- Cross frame in the fuselage of a survey drone, just behind the wing joiner. It keeps the thin skin in shape and guides the front end of the tail boom's tube.
- Datum: fuselage centreline, z up.
- Skin: 1 mm ABS, carried by the frame's edge. Inside it is 81 mm wide and reaches from z = -36 to +55, a slightly squared oval.
- Seam strips, 12 x 0.5 mm, run through behind the skin at keel and spine.
- Boom tube: carbon, 16 mm, centred at z = 14. It must be free to slide, as skin and tube shrink differently.
- A 2 mm shelf ends at the front face, underside at z = 37, with two 12 mm tabs 30 mm apart between centres.
- Leads pass on both sides of the tube, about 24 mm off centre.
- Load: up to 75 N up or down from the tube.
- -35 to +40 °C; 40 a year.

The frame is a flat outline with holes, so I cut it by laser from 3 mm birch plywood. It is light, bonds well to ABS and needs no tooling.

The 75 N from the tube bears on 16 x 3 mm, which is 1.6 MPa and easy for birch. The tube's hole has 0.1 mm of play all round and gets no glue, so the tube is held up and sideways but slides lengthwise when the skin shrinks.

The outline leaves a thin glue line inside the skin. Notches 12.6 mm wide at keel and spine clear the seam strips, and two mortises take the shelf's tabs with 0.3 mm of play. An 18 mm hole on each side of the tube passes the leads. That leaves about 7 mm of wood between each of them and the tube's hole. Below, a 50 x 26 mm window saves weight and stops 6 mm short of the tube's hole.

The model, in build123d:

```python
"""Wing frame, drawn lying flat: the solid's y is the brief's z, and its z points forward from the rear face."""

import math
from bisect import bisect
from build123d import *

BOND = 0.2  # glue line
SEAM = BOND / 2
HULL = [(4, 0, -2, -2), (16, 16, -22, 13), (43, 30, -35, 27), (93, 46, -49, 43), (161, 55, -58, 57), (240, 58, -60, 65),
        (319, 56, -55, 66), (397, 48, -45, 61), (476, 38, -33, 54), (555, 28, -22, 48), (653, 21, -12, 42),
        (751, 20, -8, 39), (840, 21, -6, 38), (894, 18, 0, 33), (923, 0, 13, 13)]
NOSE, TAIL = HULL[0][0], HULL[-1][0]
FULLNESS = 2.3  # 2 would be an ellipse
HULL_SKIN = 1.0
KEEL_GAIN = 0.13  # the sheet is drawn less at keel and spine, and stays that much thicker


def through(rows, x):
    """The row at x, on curves that pass through all the rows and never overshoot them."""
    i = min(max(bisect([r[0] for r in rows], x) - 1, 0), len(rows) - 2)
    step = rows[i + 1][0] - rows[i][0]
    t, out = (x - rows[i][0]) / step, []
    for c in range(1, len(rows[0])):
        rates = [(b[c] - a[c]) / (b[0] - a[0]) for a, b in zip(rows, rows[1:])]
        slopes = [rates[0], *(2 * p * q / (p + q) if p * q > 0 else 0 for p, q in zip(rates, rates[1:])), rates[-1]]
        out.append((1 + 2 * t) * (1 - t) ** 2 * rows[i][c] + t * t * (3 - 2 * t) * rows[i + 1][c]
                   + t * (1 - t) * step * ((1 - t) * slopes[i] - t * slopes[i + 1]))
    return out


def hull_row(y, inset=0.0):
    """Half width, middle height and half height at station y, inset below the outer skin."""
    turn = lambda at, lost: math.acos(1 - 2 * (at - NOSE - lost) / (TAIL - NOSE - 2 * lost))
    half, bottom, top = through([(turn(r[0], 0), *r[1:]) for r in HULL], turn(y, inset))
    skin, ends = min(max(inset, 0), HULL_SKIN), 0.55 * math.cos(turn(y, inset)) ** 8  # keeps the skin even round nose and tail
    flank, keel = inset - skin * ends, inset + skin * (KEEL_GAIN * (1 - ends) - ends)
    return max(half - flank, 0.6), (top + bottom) / 2, max((top - bottom) / 2 - keel, 0.6)


def hull_z(x, y, side, inset=0.0):
    """Height of the top (side 1) or the belly (side -1) at x, y."""
    half, mid, high = hull_row(y, inset)
    return mid + side * high * (1 - abs(x / half) ** FULLNESS) ** (1 / FULLNESS)


PLY, THIN_PLY, TAB_PLAY = 3, 2, 0.3
FRAME_BOND = 0.16
STRIP_W = 12
STRIP_T = 0.5
INSIDE = HULL_SKIN + BOND  # where pieces that are bonded into the skin begin
WING_FRAME_Y = 446
SHELF_Z = 37
SHELF_TABS = 30
TAB_W = 12
BOOM_TUBE_D = 16
BOOM_TUBE_Z = 14


def seam_notches(y, *sides):
    """Room for the seam strips in the frame at station y, at the keel (side -1) or the spine (side 1)."""
    half, notches = STRIP_W / 2 + TAB_PLAY, []
    for side in sides:
        z = side * min(side * hull_z(half, at, side, INSIDE + STRIP_T + SEAM) for at in (y, y + PLY))
        notches.append(Pos(0, round(z, 1) + side * 5) * Face.make_rect(2 * half, 10))
    return notches


def frame_outline(y, bond=FRAME_BOND, flank=0.0):
    """What fits inside the skin at both faces of the frame at y, laid flat, with flank more room at its sides."""
    rows = [hull_row(at, HULL_SKIN + bond) for at in (y, y + PLY)]
    half, top, bottom = min(r[0] for r in rows), min(r[1] + r[2] for r in rows), max(r[1] - r[2] for r in rows)
    points = []
    for k in range(24):
        s, c = math.sin(math.pi * k / 12), -math.cos(math.pi * k / 12)
        r = (abs(s) ** FULLNESS + abs(c) ** FULLNESS) ** (-1 / FULLNESS)
        points.append(Vector((half - flank) * r * s, (top + bottom) / 2 + (top - bottom) / 2 * r * c))
    return Face(Wire([Edge.make_spline(points, periodic=True)]))


def mortises(pitch, underside, thick=PLY):
    return [Pos(x - (TAB_W + TAB_PLAY) / 2, underside - TAB_PLAY / 2) * Face(Wire.make_polygon(
        [(0, 0), (TAB_W + TAB_PLAY, 0), (TAB_W + TAB_PLAY, thick + TAB_PLAY), (0, thick + TAB_PLAY)])) for x in (-pitch / 2, pitch / 2)]


# It stands behind the wing joiner and guides the front of the boom tube
with BuildPart() as frame:
    with BuildSketch():
        add(frame_outline(WING_FRAME_Y, FRAME_BOND, SEAM / 2))
        add(mortises(SHELF_TABS, SHELF_Z, THIN_PLY) + seam_notches(WING_FRAME_Y, -1, 1), mode=Mode.SUBTRACT)
        with Locations((0, BOOM_TUBE_Z)):
            Circle(BOOM_TUBE_D / 2 + SEAM, mode=Mode.SUBTRACT)
        with Locations((0, -13)):
            RectangleRounded(50, 26, 11, mode=Mode.SUBTRACT)
        with Locations((24, BOOM_TUBE_Z), (-24, BOOM_TUBE_Z)):
            Circle(9, mode=Mode.SUBTRACT)
    extrude(amount=PLY)

result = frame.part
```
